We need a cover for the front half of a robot's round base. Behind it a loop of cables rolls as the robot turns, so the inside must be smooth, and weld spatter must stay out. Heights are from the floor, angles from straight ahead.

- The base has a Ø556 rim from 35 to 68, with M6 threads at height 55, at ±20° and ±70°.
- At ±90° the cover meets its rear neighbour over a curved strip, also Ø556 outside. Our half gets M6 threads at ±87.5°, heights 100, 240 and 380.
- The turning table's underside is at 412. A bought seal closes the gap; it clips 10 mm deep over a 2 mm edge.
- Water leaves through a slot in the rim at −45°, at height 35, and must get out.

It carries no load, but one person must be able to take it off. 300 a year.

The edge seal wants 2 mm, so the cover is 2 mm DC01 sheet, laser cut flat with its holes and then rolled to Ø560 outside. That lays its inner face on the Ø556 rim and strips.

It stands from 42 to 406. The 7 mm left open below lets water out of the slot, and the 6 mm above is the seal's gap. The sheet covers 179.4° rather than 180°, which leaves about 3 mm at each seam with its neighbour, so two rolled edges never have to meet exactly.

Ten 6.6 mm holes match the threads: four at the foot and three along each seam. The heads stay outside, and nothing is folded inward where the cables roll. The weight is 874 × 364 × 2 mm × 7.85 g/cm³ = 5.0 kg, an easy lift for one person.

CAD program (build123d, mm):

```python
"""Front drum cover."""

import math
from collections import namedtuple
from build123d import *

DRILL_POINT = 140
Holes = namedtuple("Holes", "face spots d depth kind sink point pitch spot", defaults=("clear", 0, DRILL_POINT, None, None))


def polar(radius, angle, centre=(0, 0)):
    return centre[0] + radius * math.cos(math.radians(angle)), centre[1] + radius * math.sin(math.radians(angle))


def grid(xs, ys):
    return tuple((x, y) for x in xs for y in ys)


def both(value):
    return -value, value


def radial(radius, angle, level, centre=(0, 0), lean=0):
    """The plane that looks outward from an axis along z, and upward by the lean of a drafted wall."""
    out, rise = polar(1, lean)
    return Plane((*polar(radius, angle, centre), level), x_dir=(*polar(-rise, angle), out), z_dir=(*polar(out, angle), rise))


CENTRE = ((0, 0),)
PITCH = {3: 0.5, 4: 0.7, 5: 0.8, 6: 1, 8: 1.25, 10: 1.5, 12: 1.75, 16: 2, 20: 2.5}
CLEARANCE = {3: 3.4, 4: 4.5, 5: 5.5, 6: 6.6, 8: 9, 10: 11, 12: 13.5, 16: 17.5, 20: 24}
COUNTERBORE = {4: 8, 5: 10, 6: 11, 8: 15, 10: 18, 12: 20, 16: 26, 20: 44}
DRUM_D, DRUM_SHEET, DRUM_FROM, DRUM_TOP, DRUM_HALF_ANGLE = 560, 2, 42, 406, 89.7
BOX_PAD_TOP = 200
DRUM_SCREW_LEVEL, DRUM_SCREW_ANGLES = 55, (20, 70, 110, 150, 210, 250, 290, 340)
DRUM_NOTCH_ANGLE, DRUM_NOTCH_TOP = 20.5, BOX_PAD_TOP + 2
SEAM_SCREW_ANGLE = 2.5
SEAM_LEVELS = (100, 240, 380)


def revolved(points, plane=Plane.XY, mode=Mode.ADD):
    """Revolves the corners (diameter, z) or (diameter, z, blend radius) about the plane's normal."""
    with BuildSketch(Plane(plane.origin, x_dir=plane.x_dir, z_dir=-plane.y_dir)) as half:
        with BuildLine():
            Polyline(*[(p[0] / 2, p[1]) for p in points], close=True)
        make_face()
        for d, z, blend in (p for p in points if len(p) == 3 and p[2]):
            fillet(half.vertices().sort_by_distance((d / 2, z, 0))[0], blend)
    revolve(half.sketch, Axis(plane.origin, plane.z_dir), mode=mode)


def thread_pitch(row):
    return row.pitch or PITCH[row.d]


def sink_size(row):
    return row.spot or COUNTERBORE[row.d]


def drilled_size(row):
    """Diameter and full depth of the drill that starts a row of holes."""
    if row.kind.startswith("tap"):
        return round(row.d - thread_pitch(row) + 0.01, 1), row.depth + 3 * thread_pitch(row) * (row.kind == "tap")
    if row.kind == "ream":
        return row.d - 0.15, row.depth + 1
    return CLEARANCE[row.d] if row.kind == "clear" else row.d, row.depth


def holes(*rows):
    cutters = []
    for row in rows:
        d, depth = drilled_size(row)
        if row.kind in ("tap", "ream", "notch"):
            sized = depth if row.kind == "ream" else row.depth
            wall = [*dict.fromkeys([(row.d, 0), (row.d, -sized), (d, -sized), (d, -depth)]), (0, -depth - d / 2 / math.tan(math.radians(row.point / 2)))]
        else:
            d = row.d if row.kind == "tap through" else d
            mouth = [(sink_size(row), 0), (sink_size(row), -row.sink)] if row.sink else []
            wall = [*mouth, (d, -row.sink), (d, -depth), (0, -depth)]
        with BuildPart() as cutter:
            revolved([(0, 0), *wall])
        cutters += [cutter.part.moved(row.face.location * Pos(*spot)) for spot in row.spots]
    add(cutters, mode=Mode.SUBTRACT)


def drum_screws(middle):
    """(angle, level) of the screws of the drum half that is centred on an angle."""
    foot = [((a - middle + 180) % 360 - 180, DRUM_SCREW_LEVEL) for a in DRUM_SCREW_ANGLES]
    return [(a, z) for a, z in foot if abs(a) < 90] + list(grid(both(90 - SEAM_SCREW_ANGLE), SEAM_LEVELS))


def rolled(outer, thickness, z0, z1, half_angle, mode=Mode.ADD, middle=0):
    with BuildSketch(Plane.XZ.rotated((0, 0, middle - half_angle))) as wall, Locations((outer / 2, z0)):
        Rectangle(thickness, z1 - z0, align=(Align.MAX, Align.MIN))
    revolve(wall.sketch, Axis.Z, 2 * half_angle, mode=mode)


middle = 0

with BuildPart() as half:
    rolled(DRUM_D, DRUM_SHEET, DRUM_FROM, DRUM_TOP, DRUM_HALF_ANGLE)
    if middle:
        rolled(DRUM_D + 2, 2 * DRUM_SHEET, DRUM_FROM, DRUM_NOTCH_TOP, DRUM_NOTCH_ANGLE, Mode.SUBTRACT)  # a notch that only the rear cover has; not cut here, as middle is 0
    holes(*(Holes(radial(DRUM_D / 2, a, z), CENTRE, 6, 2 * DRUM_SHEET) for a, z in drum_screws(middle)))

result = half.part
```
